When a robot's turret reaches the end of its turn, a projection under it runs into a pivoting stop on the base. We need that projection, 300 a year.

Measured from the turret's machined underside:

- upward, a blind seat 32 H7, 70 mm deep, in ductile iron, with a vent at its end;
- downward, the stop's upright tip from 3 to 30 mm, and the stop's flat body from 30 mm on, which must pass freely below.

Loads act sideways: 40 kN whenever the drive pushes with its peak torque, and about 135 kN in a crash at full speed. The projection should survive the crash and must never work loose. It sits in the open, where coolant reaches it.

A plain round pin, pressed in, is the simplest thing that can take this. It is 92 mm long: 70 in the seat and 22 below it. That overlaps the tip by 19 mm and clears the stop's body by 8.

The force acts about 12.5 mm below the underside. Bending peaks a little inside the seat, where the lever is about 20 mm, so 40 kN gives 250 N/mm² and a crash about 850. I choose 42CrMo4, hardened and tempered to yield at 900. The standard promises only 750 at this diameter, so the heat treater must prove it. The crash presses the seat's mouth with about 310 N/mm², which is why the pin must use the full depth.

Its diameter is 0.045 mm over the seat, enough to hold it without a screw or shoulder. One diameter from end to end means simple turning and one grinding pass after hardening. A 1 mm chamfer at each end starts the pin in its seat. The exposed end is painted.

CAD program (FreeCAD, mm):

```python
"""Striker pin, upright as it sits in the turret, whose machined underside is at z = 270. The dog is the pivoting stop."""

import FreeCAD as App
import Part
from FreeCAD import Vector

EDGE = 1  # chamfer on turned corners
PIN_TIGHT = 0.045

SKIRT_UNDER = 270
BOX_PAD_TOP = 216
DOG_UNDER = BOX_PAD_TOP + 2
DOG_TOP = DOG_UNDER + 22
STRIKER_SEAT_D = 32
STRIKER_SEAT_FLOOR = SKIRT_UNDER + 70  # so deep, it bears a crash with 310 N/mm2

start = DOG_TOP + 8  # it meets the dog's tip
pin = Part.makeCylinder((STRIKER_SEAT_D + PIN_TIGHT) / 2, STRIKER_SEAT_FLOOR - start, Vector(0, 0, start))
result = pin.makeChamfer(EDGE, [e for e in pin.Edges if isinstance(e.Curve, Part.Circle)])

Part.show(result)
```
